A guide rail and a gear rack lie side by side on the lifting column of a sheet loader, both on a steel pad that is ground flat, 14.5 mm thick and 1,160 mm long. This part fills the 21 mm between the rail's side and the rack's back. Both are pushed against it when they are fitted, so it sets them straight and parallel. The rail's blocks pass over it with their undersides 6 mm above the pad, and the pinion presses the rack toward the rail with up to 5 kN. Thirty are needed a year.

A shoulder cut in the pad itself would stand in the way of the wheel that grinds the pad flat. A separate strip avoids that, and its two edges are easily ground parallel. I make it from bright S235 flat, ground to 21 mm wide and sawn as long as the pad.

At 4 mm thick it stays 2 mm below the passing blocks. If the pinion's 5 kN spreads over only 50 mm of length, the strip bears 5,000 / (4 × 50) = 25 N/mm².

Four dowels hold it, 320 mm apart on its middle line, with 6.5 mm of steel on each side. Their 7.97 mm holes are reamed through strip and pad together, with the strip clamped in place, so 8 mm dowels press into both without shifting it.

The model, in build123d:

```python
"""Z datum strip."""

import math
from build123d import *

PX = (1, 0, 0)
NX = (-1, 0, 0)
PY = (0, 1, 0)
PZ = (0, 0, 1)
HANG = (Align.CENTER, Align.CENTER, Align.MAX)


def row(count, pitch, middle=0):
    return [middle + (k - (count - 1) / 2) * pitch for k in range(count)]


TOWER_W = 700
POST = 100
FRAME_X = (TOWER_W - POST) / 2
DATUM_T = 4
DATUM_PITCH = 320
X_RAIL = (34, 29, 25)
Z_RAIL = (28, 26, 20.5)
Z_RAIL_L = 1160
Z_RAIL_X = 130
MODULE = 3
RACK = 29
RACK_DOWEL = (8, 40)
RACK_PRESS = RACK_DOWEL[0] - 0.03
X_RACK_X, Z_RACK_X = 224, 69  # pitch lines
X_DATUM, Z_DATUM = ((rack + RACK - MODULE - x, -rail[0] / 2) for rack, x, rail in ((X_RACK_X, FRAME_X, X_RAIL), (Z_RACK_X, Z_RAIL_X, Z_RAIL)))  # the strips' edges, from the rails


def place(x, y, z, up=PZ, along=None):
    """A place whose z points up and whose x points along."""
    return Location(Plane((x, y, z), x_dir=along or (PY if up in (PX, NX) else PX), z_dir=up))


def holes(d, depth, points, z=0, up=PZ):
    """Holes in the piece being built, sunk into a face that looks up; points without a height lie at z."""
    with Locations([place(*(*p, z)[:3], up) for p in points]):
        Cylinder(d / 2, depth, align=HANG, mode=Mode.SUBTRACT)


def block(xs, ys, zs, mode=Mode.ADD):
    with Locations([tuple(sum(span) / 2 for span in (xs, ys, zs))]):
        Box(*(abs(span[1] - span[0]) for span in (xs, ys, zs)), mode=mode)


def datum_dowels(edges, length):
    return [(sum(edges) / 2, y) for y in row(math.ceil(length / DATUM_PITCH), DATUM_PITCH)]


edges = Z_DATUM
length = Z_RAIL_L

# A shoulder on the pad would stand in the grinding wheel's way, so it is a piece of its own
with BuildPart() as strip:
    block(edges, row(2, length), (0, DATUM_T))
    holes(RACK_PRESS, DATUM_T, datum_dowels(edges, length), DATUM_T)

result = strip.part
```
